A portal tows a stock cassette by an upright 25 mm pin, and this part carries the pin's guide out from a cross beam. Taking the pin's axis as datum, the beam is a square tube 80 mm wide, with edges of 10 mm radius, and begins 160 mm in front of it. The guide is a block 70 mm square, centred on the axis, with its underside 19 mm above the beam's top. The cassette's eye is 12.7 mm thick and passes 3 mm below the level of the beam's top, and the cassette's end beam stands 50 mm behind the axis and reaches above that level. If the portal runs into its shock absorbers, the pin pulls with up to 14 kN along the travel. 60 are needed a year.

The block's height over the beam leaves room for one plate of 19.05 mm, so I make the bracket a flat S355 plate, laser cut and welded to the beam's top. It laps 68 mm onto the beam and leaves 12 mm of the beam's top for the weld. Only 2 mm of that is flat, but a 5 mm fillet ends just 3 mm into the rounded edge, where the tube has dropped by 0.5 mm.

At the pin the plate ends 45 mm behind the axis. That gives the block a 10 mm ledge for its weld and stays 5 mm clear of the cassette. From about 90 mm there it widens to 140 mm at its end on the beam, which gives a longer weld. The pull acts about 19 mm below the plate's middle, so it bends the plate with only about 260 N m, or 34 MPa at the beam's edge. The pin therefore stays upright. The 27 mm hole leaves the pin free, because the block alone should guide it.

CAD program (FreeCAD, mm):

```python
"""Tow bracket."""

import FreeCAD as App
import Part
from FreeCAD import Vector

THICK = 19.05
TABLE_X = 2330  # middle of the cassette at the travel's far end
TRAVEL = 4900
BAY_X = TABLE_X - TRAVEL  # middle of the cassette when parked
POST_H = 150
AXLE_BEAM_W = 100
CASSETTE_HALF = 2110
AXLE_X = (BAY_X - CASSETTE_HALF - AXLE_BEAM_W / 2, BAY_X + CASSETTE_HALF + AXLE_BEAM_W / 2)
LATCH_OFF = 100
LATCH_PIN = 25
LATCH_BEAM_W = 80
LATCH_X = (AXLE_X[0] - LATCH_OFF, AXLE_X[1] + LATCH_OFF)


def plate(t, outline, holes=(), corner=0):
    """A flat piece on z = 0. outline: corner points. Holes are (x, y, d)."""
    points = [Vector(x, y, 0) for x, y in outline]
    piece = Part.Face(Part.makePolygon(points + points[:1])).extrude(Vector(0, 0, t))
    if corner:
        upright = [e for e in piece.Edges if e.BoundBox.ZLength > t / 2]
        piece = piece.makeFillet(corner, upright)
    for x, y, d in holes:
        piece = piece.cut(Part.makeCylinder(d / 2, t + 2, Vector(x, y, -1)))
    return piece


reach = -POST_H + LATCH_BEAM_W - 12 - LATCH_X[1]

result = plate(THICK, [(-45, -45), (reach, -70), (reach, 70), (-45, 45)], [(0, 0, LATCH_PIN + 2)], corner=10)
Part.show(result)
```
